In a 13.56 MHz amplifier, a copper tube through a ferrite sleeve forms half of a one-turn winding. Your part connects one end of that tube to the circuit board and carries 7 A rms.

Take the tube's axis as datum. It runs parallel to the board, 13 mm above its surface. The tube is 12.5 mm outside and projects 2 mm from the sleeve's flat end; the sleeve is 26 mm across. Wire threads through the tube, so leave its mouth open. An identical connection sits alongside, 27 mm away axis to axis, at up to 300 V peak from yours; keep 2 mm or more of air between them. Both ends are soldered by hand. We need 2,400 a year.

At 13.56 MHz the current runs in the outer 18 µm of copper, so width and a clean surface count, and thickness only has to keep the part stiff. A flat plate does this: 1 mm copper, 24 x 26 mm, laser cut and left bare, since clean copper conducts and solders well.

The hole is central, 13 mm from the lower edge, so the plate stands on the board with the tube at its right height. That gives a straight solder seam 24 mm long. The hole is 12.65 mm, which leaves 0.075 mm round the tube for solder to creep into. With 1 mm of plate on a 2 mm projection, 1 mm of tube remains for a fillet, and the mouth stays open for the wire.

At 24 mm wide on a 27 mm pitch, neighbouring plates stand 3 mm apart.

The part in CadQuery (millimetres):

```python
"""Drain plate."""

import cadquery as cq

END_PLATE = (24, 26)
END_PLATE_T = 1
END_PLATE_BORE = 12.65

result = (
    cq.Workplane("XY")
    .rect(*END_PLATE)
    .circle(END_PLATE_BORE / 2)
    .extrude(END_PLATE_T)
)
```
